A track tensioner's 35 mm square steel shank slides in and out of a 50 mm square tube with a 46 mm bore, and this part guides it at the tube's mouth and keeps mud out. A weld bead up to 1.5 mm high runs along the middle of one inner wall of the tube. Through the opposite wall come two M4 screws, 10 mm behind the mouth and 22 mm apart, whose tips reach 4 mm inside. The shank presses up or down with up to 5.1 kN; it moves 100 mm when a track is changed and recoils 20 mm when a stone is caught. Wound fully back, the shank's yoke comes to rest against this part. Two go into each machine, 200 a year.

Steel sliding on steel would rust and seize in mud, so the bush is acetal. At 200 a year a mould does not pay, and it is milled from plate.

The body is 45 mm square, 0.5 mm clear of the tube on each side, with a 35.8 mm bore that allows for the shank's tolerance. The bore is 23 mm long, so the worst load presses its 29 mm wide flat with 5,100 N / (29 × 23 mm²) = 7.6 MPa. A flange 50 mm square and 3 mm thick takes the yoke and covers the tube's end.

A groove 1.5 mm deep, added to the side clearance, passes the weld bead. It starts behind the flange and runs only along the 20 mm that sit inside the tube. Cut through the flange as well, it would leave an opening into the tube, 10.6 mm wide and 2 mm deep, which the bead fills only in part, so mud would get in there. Two 4.5 mm holes take the screws' tips. These enter the 4.6 mm wall by 3.5 mm and so end 1.1 mm short of the bore.

The model, in build123d:

```python
"""Guide bush. Lines the guide's mouth and wipes the shank; the tips of two screws keep it there.

z runs into the tube from the flange's outer face, 3 mm ahead of the tube's mouth; y is vertical."""

from build123d import *

SMALL_TUBE = 35
CLEAR = {3: 3.4, 4: 4.5, 5: 5.5, 6: 6.6, 8: 9, 10: 11, 12: 13, 16: 16.3}
GUIDE, LINER, LINER_L, LINER_R, BUSH_FLANGE = 50, 45, 23, 3.5, 3
BUSH_BORE = SMALL_TUBE + 0.8
BEAD_D, BEAD_DEEP, BUSH_SCREW_AT, BUSH_SCREW_SPAN = 16, 1.5, 10, 22
BEAD_X = BEAD_DEEP - (LINER + BEAD_D) / 2


def liner(bore, flange=0):
    """A square acetal sleeve between shank and guide, with a groove that clears the tube's weld bead."""
    with BuildPart() as sleeve:
        with BuildSketch():
            RectangleRounded(LINER, LINER, LINER_R)
        extrude(amount=LINER_L)
        if flange:
            with BuildSketch():
                RectangleRounded(GUIDE, GUIDE, LINER_R)
            extrude(amount=flange)
        with BuildSketch():
            RectangleRounded(bore, bore, LINER_R)
        extrude(amount=LINER_L, mode=Mode.SUBTRACT)
        chamfer(sleeve.faces().sort_by(Axis.Z)[-1].outer_wire().edges(), 1)
        chamfer(sleeve.faces().sort_by(Axis.Z)[0].inner_wires()[0].edges(), 0.5)
        with Locations((BEAD_X, 0, LINER_L)):
            Hole(BEAD_D / 2, LINER_L - flange)  # the flange stays whole and keeps mud out
    return sleeve.part


with BuildPart() as guide_bush:
    add(liner(BUSH_BORE, BUSH_FLANGE))
    with BuildSketch(Plane.YZ), Locations((0, BUSH_FLANGE + BUSH_SCREW_AT)), GridLocations(BUSH_SCREW_SPAN, 0, 2, 1):
        Circle(CLEAR[4] / 2)
    extrude(amount=GUIDE, mode=Mode.SUBTRACT)

result = guide_bush.part
```
